Sixty covers a year are needed for the drive unit on the back of a force-feedback glove: light, cool, and strong enough to carry a room tracker on a 1/4-20 insert 8 mm across. From the base plate's underside, midway between the finger posts, with x toward the fingers and y toward the thumb, the plate's rim is 2 mm up, M2 threads stand 5 mm up at (-6.5, 51), (-67.5, 41.5), (-67.5, -39.5) and (-38.5, -45), four 16 mm motors at x -24 and y 31.2, 8.2, -14.8 and -37.8 reach 61.2 mm, and the finger chains' root links swing ahead of x -12, up to 51 mm high, with their leads passing back 37 mm up at y 22.2, -0.8, -23.8 and -46.8. The plate's ribs, which run back between the motors, reach 11.5 mm. The motors give off 12.7 W and may reach 70 °C; it also holds a 25 x 25 x 10 mm fan of 4 m³/h, an M8 socket with a 10 mm thread and a rocker switch for a 13.5 by 8.5 mm cut-out, and may be 72 mm high.

Warmth settles the material: PA12 keeps its shape beside 70 °C motors, where PETG would be near softening. Sintering it needs no mould and no supports inside the hood.

The wall is 0.85 mm, and 1 mm in the flat roof, to save mass, and thicker only where something is mounted: 1.8 mm under the socket, a 2.4 mm pad under the fan, and a boss with a 1 mm rib across the roof for the tracker. The roof tops out 65 mm above the datum and slopes down to the rear. The tracker's bore is 7.6 mm, so that the 8 mm insert melts 0.2 mm into the plastic all round. In a bore of 8 mm, as wide as the insert itself, its knurl would have no plastic to melt into and the tracker could pull out.

The fan blows in through the slope. A partition at x -12.5 closes the motor room toward the finger links, and slots in it and in the side walls let the air out past the motors. At full flow 12.7 W warm the air by about 10 K. Four more slots, open below, drop over the finger leads.

The four screws are reached from above through 4.4 mm wells. The front is cut back in an arc so that the finger links swing free.

The model, in CadQuery:

```python
"""Housing. Its z = 0 lies 19 mm above the base plate's underside; x and y run from the brief's datum."""

import math
import cadquery as cq

HARNESS_AT = (-2.8, -18)
FINGER_PITCH = 23
SEAT_Y = [(1.5 - k) * FINGER_PITCH for k in range(4)]
DECK_Z = -19
DECK_TOP = -17
RIB_TOP = -7.5
HARNESS_ASIDE, HARNESS_SLOT = -12.3, 4.8
DOUBLER_TOP = -14
HOUSING = [(9, -50, 55, 34, 8, 14), (-13, -50, 54, 46, 8, 14), (-34, -49.5, 51, 46, 8, 14), (-72, -43, 45, 21, 8, 10)]  # x, sides, top, edge radii
HOUSING_WALL, PARTITION_X, PARTITION_T, VISOR = 0.85, -12.5, 0.8, [(-3, 56), (8, 12), (-1, -51)]
HOUSING_SCREWS, WELL_D, WELL_WALL, WELL_Z = [(-6.5, 51), (-67.5, 41.5), (-67.5, -39.5), (-38.5, -45)], 4.4, 0.9, -12  # reached from above, through wells
WELL_MOUTHS = (27, WELL_Z, WELL_Z, WELL_Z)  # from these heights they are open to the side, which leaves no feather edge
BOSS_D = 6
SCREW_HOLE = 2.4
MOTOR_X = -24
SOCKET_AT, SWITCH_AT = (-12, 10), (14, 10)  # M8 panel socket and rocker switch, in the rear wall
SOCKET_PAD_D, SOCKET_PANEL = 18, 1.8  # the wall is thicker under the socket's nut
TRACKER_AT = (-48, -24)
TRACKER_HOLE = 7.6  # the insert is 8 across, and its knurl melts into the wall
TRACKER_BOSS_D, TRACKER_BOSS_L, TRACKER_RISE, TRACKER_RIB = 13.5, 7.5, 3, (1, 62, 7)  # a rib across the roof stiffens it
FAN_AT, FAN_PAD, FAN_PEG_L, GRILLE_SLOT, GRILLE_PITCH = (-53, 22), 2.4, 1.5, 2.6, 3.8  # it blows in at the roof, past the motors and out through the partition
VENT_W, VENT_H, VENT_PITCH, SIDE_VENT_Z, FRONT_VENT_Z = 3.4, 21, 5, (-3, 21), (4, 28)
FAN_SIDE = 25
FAN_PITCH = 20
FAN_HOLE = 2.8
FAN_BORE = 22.6
ON_END = (True, True, False)


def hood(inset):
    """The housing's outer body, or the room inside it."""
    sections = []
    for k, (x, y0, y1, top, r0, r1) in enumerate(HOUSING):
        roof = top - inset * (0.55 if k == 3 else 1.15)  # the wall keeps its thickness under the slopes
        floor = DECK_TOP - inset
        y0, y1, r0, r1 = y0 + inset, y1 - inset, r0 - inset, r1 - inset
        section = (
            cq.Workplane("YZ", origin=(x + inset * (k == 3), 0, 0))
            .moveTo(y0, floor)
            .lineTo(y1, floor)
            .lineTo(y1, roof - r1)
            .tangentArcPoint((-r1, r1))
            .lineTo(y0 + r0, roof)
            .tangentArcPoint((-r0, -r0))
            .close()
        )
        sections.append(section.val())
    return cq.Workplane(obj=cq.Solid.makeLoft(sections, True))


def roof_plane(x, y, rise):
    """A plane along the rear roof, at a height above it, with its x up the slope."""
    sin, cos = math.sin(ROOF_SLOPE), math.cos(ROOF_SLOPE)
    z = HOUSING[2][3] + (x - HOUSING[2][0]) * math.tan(ROOF_SLOPE)
    return cq.Plane(origin=(x - rise * sin, y, z + rise * cos), xDir=(cos, 0, sin), normal=(-sin, 0, cos))


ROOF_SLOPE = math.atan2(HOUSING[2][3] - HOUSING[3][3], HOUSING[2][0] - HOUSING[3][0])
TRACKER, GRILLE = roof_plane(*TRACKER_AT, TRACKER_RISE), roof_plane(*FAN_AT, 0)
FAN_SCREWS, FAN_PEGS = ([(x, side * FAN_PITCH / 2) for side in (1, -1)] for x in (-FAN_PITCH / 2, FAN_PITCH / 2))  # the screws stand where a socket reaches their nuts
SOCKET, SWITCH = ((HOUSING[3][0], *p) for p in (SOCKET_AT, SWITCH_AT))
LAST_LANE = HOUSING[1][1] + HOUSING_WALL + HARNESS_SLOT / 2  # the harnesses pass between the motors, the last along the wall
ROCKER_SWITCH_CUT_L = 13.5  # cut-out length
ROCKER_SWITCH_CUT_W = 8.5  # cut-out width
CIRCULAR_CONNECTOR_THREAD = 10  # thread in the panel

# the room inside, less the partition behind the roots and the bosses
partition = cq.Workplane(origin=(PARTITION_X - PARTITION_T / 2, 0, RIB_TOP + 0.5)).rect(PARTITION_T, 120).extrude(50 - RIB_TOP - 0.5)
well_w = WELL_D + 2 * WELL_WALL
wells = (
    cq.Workplane(origin=(0, 0, DOUBLER_TOP))
    .pushPoints([(x, y + math.copysign(BOSS_D / 2, y)) for x, y in HOUSING_SCREWS])
    .slot2D(BOSS_D + well_w, well_w, 90)
    .extrude(50 - DOUBLER_TOP)
)
peg = cq.Solid.makeCone(FAN_HOLE / 2 - 0.5, FAN_HOLE / 2 - 0.1, FAN_PEG_L)
pegs = (
    cq.Workplane(GRILLE)
    .workplane(offset=-FAN_PAD - FAN_PEG_L)
    .pushPoints(FAN_PEGS)
    .eachpoint(lambda loc: peg.moved(loc), True)
)
room = (
    hood(HOUSING_WALL)
    .cut(partition)
    .cut(wells)
    .cut(cq.Workplane(TRACKER).circle(TRACKER_BOSS_D / 2).extrude(-TRACKER_BOSS_L))
    .cut(cq.Workplane(TRACKER).rect(*TRACKER_RIB[:2]).extrude(-TRACKER_RIB[2]))
    .cut(cq.Workplane("YZ", origin=SOCKET).circle(SOCKET_PAD_D / 2).extrude(SOCKET_PANEL))
    .cut(cq.Workplane(GRILLE).rect(FAN_SIDE + 1, FAN_SIDE + 1).extrude(-FAN_PAD))
    .cut(pegs)
)

grille = (
    cq.Workplane(GRILLE)
    .rarray(1, GRILLE_PITCH, 1, 6)
    .rect(FAN_BORE, GRILLE_SLOT)
    .extrude(FAN_PAD + 1, both=True)
    .intersect(cq.Workplane(GRILLE).circle(FAN_BORE / 2).extrude(FAN_PAD + 1, both=True))
)
fan_screws = cq.Workplane(GRILLE).pushPoints(FAN_SCREWS).circle(SCREW_HOLE / 2).extrude(FAN_PAD + 1, both=True)

front = (
    cq.Workplane(origin=(0, 0, DECK_Z))
    .moveTo(*VISOR[0])
    .threePointArc(VISOR[1], VISOR[2])
    .lineTo(20, VISOR[2][1])
    .lineTo(20, VISOR[0][1])
    .close()
    .extrude(50 - DECK_Z)
)

housing = (
    hood(0)
    .union(cq.Workplane(TRACKER).circle(TRACKER_BOSS_D / 2).extrude(-(TRACKER_RISE + 1)))
    .cut(room)
    .cut(grille)
    .cut(fan_screws)
    .cut(front)
)

# notches over the plate's bosses
notches = (
    cq.Workplane(origin=(0, 0, DOUBLER_TOP))
    .pushPoints([(x, y + math.copysign(2, y)) for x, y in HOUSING_SCREWS])
    .rect(BOSS_D + 0.6, BOSS_D + 4.6)
    .extrude(-5)
)
screw_holes = cq.Workplane(origin=(0, 0, DECK_TOP)).pushPoints(HOUSING_SCREWS).circle(SCREW_HOLE / 2).extrude(WELL_Z - DECK_TOP)
well_bores = cq.Workplane(origin=(0, 0, WELL_Z)).pushPoints(HOUSING_SCREWS).circle(WELL_D / 2).extrude(50 - WELL_Z)
well_mouths = (
    cq.Workplane()
    .pushPoints([(x, y + math.copysign(WELL_D, y), z) for (x, y), z in zip(HOUSING_SCREWS, WELL_MOUTHS)])
    .box(WELL_D, 2 * WELL_D, 70, centered=ON_END)
)
housing = housing.cut(notches).cut(screw_holes).cut(well_bores).cut(well_mouths)

# slots, open below, for the harnesses
harness_slots = (
    cq.Workplane()
    .pushPoints([(PARTITION_X, max(y + HARNESS_ASIDE, LAST_LANE), DECK_TOP) for y in SEAT_Y])
    .box(4, HARNESS_SLOT, 2 - HARNESS_AT[1] - DECK_TOP, centered=ON_END)
)
housing = (
    housing.cut(harness_slots)
    .cut(cq.Workplane(origin=SWITCH).box(6, ROCKER_SWITCH_CUT_L, ROCKER_SWITCH_CUT_W))
    .cut(cq.Workplane("YZ", origin=SOCKET).circle(CIRCULAR_CONNECTOR_THREAD / 2 + 0.1).extrude(3, both=True))
    .cut(cq.Workplane(TRACKER).circle(TRACKER_HOLE / 2).extrude(TRACKER_BOSS_L + 1, both=True))
)

# vents beside the motors
side_vents = (
    cq.Workplane()
    .pushPoints([(MOTOR_X + k * VENT_PITCH, y, z) for k in (-1, 0, 1) for y in (HOUSING[2][1], HOUSING[2][2] + 1) for z in SIDE_VENT_Z])
    .box(VENT_W, 8, VENT_H)
)
# and ahead of them
front_vents = (
    cq.Workplane()
    .pushPoints([(PARTITION_X, y + k * VENT_PITCH, z) for k in (-1, 0, 1) for y in SEAT_Y for z in FRONT_VENT_Z])
    .box(4, VENT_W, VENT_H)
)
housing = housing.cut(side_vents).cut(front_vents)

result = housing
```
